Two reinforcing layers carry the wall tension of a two-lobed air spring at 6.9 bar; design the outer one. Together they see about 19 N/mm at the crowns and 28 N/mm at the ends, and three times that without bursting.

Take the axis and the waist's mid-plane as datum. The inner layer, whose reinforcement slants left-handed, has an outer face 170 mm across at the waist and 212 mm at the crowns, 30 mm either side. A hoop of 8 mm steel rod, 178 mm inside, holds the waist in from outside, and needs a pad of rubber between it and the layer. At each end the layer must anchor on a wire ring with its wrapping, 8 mm thick overall, on 137 mm diameter at ±43.8 mm. The wrapping continues outward over the end as a strip to bond to. The wall rolls on a plate between 146 and 202 mm diameter, where no edge may lie. Long folded-over ends can't be trimmed on the drum. We build 3,000 springs a year.

Since the inner layer slants left, this one has right-handed cords, so that the two cancel each other's twist under pressure. It is rubberised cord fabric, 1 mm thick as cured, cut flat on the bias and wrapped over the inner ply on the building drum. The cords start at 20 degrees to the axis and open as the mould shapes the lobes.

The ply follows the inner one closely from waist to crown to bead, so neither carries a loose fold. At each end it turns a little over 220 degrees round the wrapped wire ring, then runs straight for 5 mm on the strip, where the raw rubber coats fuse in the cure. That puts its edge at about 145 mm diameter, just short of the zone that rolls on the plate. The short tail needs no trimming, but it makes the bond to the strip the point to test.

The model, in FreeCAD:

```python
"""Outer cord ply."""

import math

import FreeCAD as App
import Part
from FreeCAD import Vector

OUTER_D = 220
LOBE_R = 24
LOBE_PITCH = 62
COVER = 3  # over the outer ply at the crown
PLY = 1  # each of two, as cured
CORD_DROP, END_EXTRA = 1, 1.5  # the cover thins to 2 on the inner flanks and thickens over the flippers
CORD_WAIST_R = 11  # leaves a chafing pad of 3 under the hoop
CORE_D, CORE_BUNDLE = 137, 6
OUTER_TAIL = 5
GUM = 0.8  # the bead rubber runs out to this, between flipper and outer ply
LOBE = Vector(OUTER_D / 2 - LOBE_R, 0, LOBE_PITCH / 2)  # places in the section are (radius, 0, z)
CORD_LOBE, CORD_R = LOBE - Vector(0, 0, CORD_DROP), LOBE_R - COVER  # the outer ply's outer face, which depths count from
SHOULDER, SHOULDER_R = CORD_LOBE + Vector(END_EXTRA, 0, 0), CORD_R - END_EXTRA
LOOP_R = CORE_BUNDLE / 2 + PLY  # over the flipper
CORD_NECK_ANGLE = math.degrees(math.asin(CORD_LOBE.z / (CORD_R + CORD_WAIST_R)))
BEAD_ANGLE = math.degrees(math.acos((CORE_D / 2 - SHOULDER.x) / (SHOULDER_R + LOOP_R)))  # from the crown to the core
LANDING_ANGLE = BEAD_ANGLE - math.degrees(math.acos((SHOULDER_R + GUM + PLY - LOOP_R) / (SHOULDER_R + LOOP_R)))  # to where the flipper lands


def polar(centre, radius, angle):
    a = math.radians(angle)
    return centre + Vector(radius * math.cos(a), 0, radius * math.sin(a))


CORE = polar(SHOULDER, SHOULDER_R + LOOP_R, BEAD_ANGLE)


def arc(centre, radius, start, size):
    points = [polar(centre, radius, start + size * t) for t in (0, 0.5, 1)]
    return Part.Arc(*points).toShape()


def both_sides(edges):
    return edges + [e.mirror(Vector(0, 0, 0), Vector(0, 0, 1)) for e in edges]


def wall_line(depth):
    """A layer's face, at a depth under the cover: round the waist and over the lobes to the beads."""
    waist = polar(CORD_LOBE, CORD_R + CORD_WAIST_R, -CORD_NECK_ANGLE)
    return [arc(waist, CORD_WAIST_R + depth, 180 - CORD_NECK_ANGLE, 2 * CORD_NECK_ANGLE)] + both_sides([
        arc(CORD_LOBE, CORD_R - depth, -CORD_NECK_ANGLE, CORD_NECK_ANGLE),
        arc(SHOULDER, SHOULDER_R - depth, 0, BEAD_ANGLE),
    ])


def tail_end(depth, tail):
    return polar(polar(CORE, LOOP_R + depth, LANDING_ANGLE), tail, LANDING_ANGLE - 90)


def ply_line(depth, tail):
    """A ply's face: it goes on round the cores and ends on the flippers."""
    return wall_line(depth) + both_sides([
        arc(CORE, LOOP_R + depth, 180 + BEAD_ANGLE, LANDING_ANGLE - 180 - BEAD_ANGLE),
        Part.LineSegment(tail_end(depth, 0), tail_end(depth, tail)).toShape(),
    ])


def ply_section(depth, tail):
    end = Part.LineSegment(tail_end(depth, tail), tail_end(depth + PLY, tail)).toShape()
    edges = ply_line(depth, tail) + ply_line(depth + PLY, tail) + both_sides([end])
    return Part.Face(Part.Wire(Part.sortEdges(edges)[0]))


section = ply_section(0, OUTER_TAIL)

result = section.revolve(Vector(0, 0, 0), Vector(0, 0, 1), 360)
Part.show(result)
```
